The connector box at the foot of our robot is a 2 mm steel shell, open at the rear. It needs a rim there that a removable connector plate can be screwed to. Measure from the floor and the box's centreline.

The shell is 260 mm wide inside. Its underside is at 3 mm and the inside of its roof at 143 mm, with upper corners of radius 10. The box's bottom sheet stops 4 mm short of the rear, so that the rim can reach down to the underside there. The plate is held by six M4 screws: at 12 and 136 mm up, each on the centreline and 123 mm to either side. Sockets, a circuit board and a battery on the plate's inner face pass through the rim when the plate is drawn back. They take up -110 to 112 mm across and 20 to 128 mm up.

The plate must come off repeatedly for battery changes. Plugging in the heavy connectors pushes on it. We need 300 a year.

The 2 mm shell is too thin to hold an M4 thread that is used again and again. A flat ring of 4 mm S235 gives more than five turns at the 0.7 mm pitch. It is laser-cut in one piece, tapped, and welded into the shell before painting.

The outline is 259.8 × 139.9 mm, which leaves 0.1 mm on each side for dropping it in without gaps too wide to weld. The window is 236 × 112 mm, so everything on the plate passes with at least 2 mm to spare. What remains is a rim 12 to 15 mm wide, and the screws stand 5 to 6 mm from the window's edge. The window's corners have a 4 mm radius.

The part in FreeCAD (millimetres):

```python
"""Box frame."""

import FreeCAD as App
import Part
from FreeCAD import Vector


def corners(w, h, centre=(0, 0)):
    return [(centre[0] + a * w / 2, centre[1] + b * h / 2) for a, b in ((-1, -1), (1, -1), (1, 1), (-1, 1))]


BOX_W = 264
BOX_LOW = 3
BOX_TOP = 145
BOX_R = 12
BOX_T = 2
FRAME_T = 4
PANEL_Z = (BOX_LOW + BOX_TOP) / 2
PANEL_SCREWS = [*corners(246, 124, (0, PANEL_Z)), (0, PANEL_Z - 62), (0, PANEL_Z + 62)]


def oblong(u0, u1, v0, v1):
    return Part.makeBox(u1 - u0, v1 - v0, FRAME_T, Vector(u0, v0, 0))


def uprights(shape):
    return [e for e in shape.Edges if e.BoundBox.ZLength > FRAME_T / 2]


def box_section(inset=0, low=BOX_LOW):
    half = BOX_W / 2 - inset
    section = oblong(-half, half, low, BOX_TOP - inset)
    # only the top corners are round
    top = [e for e in uprights(section) if e.CenterOfMass.y > PANEL_Z]
    return section.makeFillet(BOX_R - inset, top)


window = oblong(-118, 118, PANEL_Z - 56, PANEL_Z + 56)
window = window.makeFillet(4, uprights(window))
screws = [Part.makeCylinder(4 / 2, FRAME_T, Vector(x, y, 0)) for x, y in PANEL_SCREWS]

result = box_section(BOX_T + 0.1).cut([window, *screws])
Part.show(result)
```
